Needed at 30,000 a year, this wheel stops a fishing reel's crank from turning back by more than 36 degrees, including about 2 degrees of play elsewhere, against 2.4 N m. It sits on a 7.96 mm shaft with flats 6 mm apart, against a 10.6 mm flange, and its other face backs a 22 mm friction washer pressed on with 500 N. A pawl 1.5 mm thick pivots 18.6 mm from the shaft's axis, a yoke leaves 14.5 mm of radius free, and the wheel carries three 2 × 3 mm pins, evenly spaced at 9 mm radius, that stand out on the flange's side and trip a clutch. Splashes reach it.

Twelve teeth give 30 degrees between stops, and 33 with the play there and in the wheel's own hole. The root circle is 22.4 mm, so the friction washer has flat metal behind it out to its rim, except at the three pin holes. Teeth 1.8 mm high bring the wheel to 26 mm, inside the room beside the yoke.

The pawl's force is 2400 / 12.1 = 200 N. With the corners rounded, about 1.3 mm of tooth height bears over the 1.5 mm thickness, which gives some 100 MPa. Hard-rolled 301 strip takes that and the wear without heat treatment.

The wheel is blanked with its two-flat hole, 0.05 mm over the shaft's flats, so that little play is added. The pin holes are drilled and reamed afterwards to 1.97 mm, because a press fit of 0.03 mm needs a truer hole than a punch leaves. At least 1.7 mm of metal remains between them and the teeth. Tumbling takes the burrs off the washer's face.

CAD program (CadQuery, mm):

```python
"""Ratchet."""

from math import cos, radians, sin, sqrt
import cadquery as cq


def polar(r, angle):
    return r * cos(radians(angle)), r * sin(radians(angle))


SLIP = 0.05
TIGHT = 0.03
BREAK = 0.2  # radius of the outline's corners
SHAFT_THREAD = (8, 0.75)
SHAFT_FLATS = 6
RATCHET_D, RATCHET_ROOT, RATCHET_T, RATCHET_TEETH, RATCHET_LAND = 26, 22.4, 1.5, 12, 4
TRIP_R = 9
TRIP_D = 2
TRIP_PINS = 3
TRIPS = [polar(TRIP_R, 360 * k / TRIP_PINS) for k in range(TRIP_PINS)]


def double_d(d, flats, height):
    r, y = d / 2, flats / 2
    x = sqrt(r**2 - y**2)
    return (
        cq.Workplane("XY")
        .moveTo(-x, -y)
        .lineTo(x, -y)
        .threePointArc((r, 0), (x, y))
        .lineTo(-x, y)
        .threePointArc((-r, 0), (-x, -y))
        .close()
        .extrude(height)
    )


pitch = 360 / RATCHET_TEETH
teeth = [
    polar(d / 2, (k + 0.5) * pitch + a)
    for k in range(RATCHET_TEETH)
    for d, a in ((RATCHET_D, -RATCHET_LAND), (RATCHET_D, 0), (RATCHET_ROOT, 0))
]

result = (
    cq.Workplane("XY")
    .polyline(teeth)
    .close()
    .extrude(RATCHET_T)
    .edges("|Z")
    .fillet(BREAK)
    .cut(double_d(SHAFT_THREAD[0] + SLIP, SHAFT_FLATS + SLIP, RATCHET_T))
    .cut(cq.Workplane("XY").pushPoints(TRIPS).circle((TRIP_D - TIGHT) / 2).extrude(RATCHET_T))
)
```
